- What it does: shuts the tail end of a drone's electronics bay, and holds the two switches that the crew uses on the ground.
- Measured from the middle of the outer face at the lower plate; x to the right seen from outside.
- Plates above and below, 65 mm apart; their edge is 234 mm wide with 3 mm corners, and their sides run straight for 12 mm. In the middle of its edge the upper plate has a tail 70 mm wide, which reaches 63 mm out over the switches.
- Plate holes of 3.4 mm at x = ±52, 6.5 mm in from the face.
- At mid-height: toggle switches with M6 bushings at x = ±25, a radio aerial with a 6.35 mm threaded stem at x = 75, and a 3 mm antenna lead that leaves at x = 0.
- The aerial's stem is 8 mm long, and its nut takes 3 mm.
- Loads: a thumb on a switch, a knock on the aerial.
- Outdoors, in spray drift; 200 a year.

The aerial's stem settles the wall: 2.5 mm plus a 3 mm nut uses 5.5 of its 8 mm. A flat wall that thin and 234 mm wide would give under a thumb, so rims 2 mm thick run along its top and bottom edges, and returns 12 mm deep close the sides.

All four openings lie in one row at mid-height, clear of rims and bosses: 6.4 mm for the switches, 6.8 mm for the aerial and 7 mm for the lead. The switches are 50 mm apart, with the lead between them, so a gloved finger moves one at a time. A bare hole of 7 mm round a 3 mm lead would leave a gap of 2 mm all round and let spray drift into the bay, so a slit rubber grommet closes it, made for a 7 mm hole and a 2.5 mm wall, with a 3 mm bore. It goes round the lead once that is through, and is pressed in with its slit down. The grommet is bought, so the model below has only its hole.

Four bosses, 11 mm high with 2.3 mm holes, take tapping screws from above and below. I print it in PA12. The bosses' holes run up and down, across the way a mould would open, and would need slides, which 200 a year don't repay.

The part in CadQuery (millimetres):

```python
"""Rear panel. Carries the two switches and the radio aerial, and passes the antenna lead"""

import cadquery as cq

FRAME_H = 65
FRAME_Y = 325
NOSE_X = 117
SHOULDER_Y = 313
FACE_T, FACE_SCREW_X, FACE_SCREW_IN = 2.5, 52, 6.5
SWITCH_X = 25
AERIAL_X = 75


def end_panel():
    """The wall that closes either end of the frame, facing -y, with its returns, stiffening rims and screw bosses."""
    deep = FRAME_Y - SHOULDER_Y
    on_face = (True, False, False)
    inside = (
        cq.Workplane(origin=(0, FACE_T, 0))
        .box(2 * (NOSE_X - FACE_T), deep - FACE_T, FRAME_H, centered=on_face)
        .edges("|Z and <Y")
        .fillet(1)
    )
    wall = (
        cq.Workplane()
        .box(2 * NOSE_X, deep, FRAME_H, centered=on_face)
        .edges("|Z and <Y")
        .fillet(3)
        .cut(inside)
    )

    rim = cq.Workplane(origin=(0, 1, 0)).box(170, 6, 2, centered=on_face)
    bosses = (
        cq.Workplane()
        .pushPoints([(-FACE_SCREW_X, 1), (FACE_SCREW_X, 1)])
        .box(8, FACE_SCREW_IN + 3, 11, centered=on_face)
        .edges("|Z and >Y")
        .fillet(1.5)
    )
    bores = (
        cq.Workplane()
        .pushPoints([(-FACE_SCREW_X, FACE_SCREW_IN), (FACE_SCREW_X, FACE_SCREW_IN)])
        .circle(2.3 / 2)
        .extrude(9)
    )
    edge = rim.union(bosses).cut(bores)
    return wall.union(edge).union(edge.mirror("XY", (0, 0, FRAME_H / 2)))


panel = end_panel()
for x, d in ((-SWITCH_X, 6.4), (SWITCH_X, 6.4), (0, 7), (AERIAL_X, 6.8)):  # a slit grommet closes the 7 mm hole round the lead
    panel = panel.cut(cq.Workplane("XZ", origin=(x, 0, FRAME_H / 2)).circle(d / 2).extrude(-FACE_T))

result = panel
```
